The mains switch of an instrument sits deep inside; its button is at the front. One part must link them. All lengths run forward from the inner end of the switch plunger's socket.

- Plunger socket: 0 to 7 mm, 6.25 wide and 4.25 high, with windows right through both sides from 0 to 3; the plunger is 9 mm wide outside. The link goes in from the front and must stay in when pulled.
- Button socket: 286 to 290 mm, also 6.25 x 4.25.
- On the way it passes slots 8 mm wide at 16.5 to 21, 98 to 100 and 191 to 193 mm. A steel floor lies 3 mm below the axis. The last two slots end 2.3 mm above it.
- Push up to 20 N, travel 2.5 mm.
- It must insulate, beside mains parts.
- 1,000 a year.

A plastic link keeps the user's finger isolated from the switch, and PC-ABS V0 is flame-retardant. Moulding gives the snap end without a second piece.

The rod is 290 mm long, 6 mm wide and 4 mm high, which fits both sockets with 0.25 mm of play. Unsupported, so slender a rod would buckle at about 9 N. The slots and the floor shorten its longest free span to 93 mm, where it takes π² x 2,400 x 32 / 93² = 88 N, against a push of 20 N.

The inner end is forked by a slot 3 mm wide and 16 mm long. Its two legs carry barbs 0.7 mm high that spring out into the plunger's windows. They have sloping tips, so the rod clicks in blind from the front. A small pad on one side takes the gate.

The part in CadQuery (millimetres):

```python
"""Switch rod. Its forked end clicks into the switch's plunger.
Y runs forward. The inner end of the plunger's socket lies at y = 132, and the rod's axis at x = 0, z = 11."""

import cadquery as cq

FRONT = 422
BUTTON_Z = 11
SUPPLY_FRONT = 125

ROD_SECTION, ROD_TIP, ROD_BARB, ROD_GATE_Y = (6, 4), SUPPLY_FRONT + 7, 0.7, 280

half = ROD_SECTION[0] / 2
thickness = ROD_SECTION[1]
plan = cq.Workplane("XY", origin=(0, 0, BUTTON_Z - thickness / 2))

rod = (
    plan.moveTo(0, (ROD_TIP + FRONT) / 2)
    .rect(2 * half, FRONT - ROD_TIP)
    .extrude(thickness)
)
gate = (
    plan.moveTo((half + ROD_BARB) / 2, ROD_GATE_Y)
    .rect(half + ROD_BARB, 6)
    .extrude(thickness)
)
slot = plan.moveTo(0, ROD_TIP).slot2D(32, 3, 90).extrude(thickness)
rod = rod.union(gate).cut(slot)

for side in (-1, 1):
    barb = (
        plan.polyline([
            (side * half, ROD_TIP),
            (side * (half + ROD_BARB), ROD_TIP + 2),
            (side * (half + ROD_BARB), ROD_TIP + 2.8),
            (side * half, ROD_TIP + 2.8),
        ])
        .close()
        .extrude(thickness)
    )
    rod = rod.union(barb)

result = rod
```
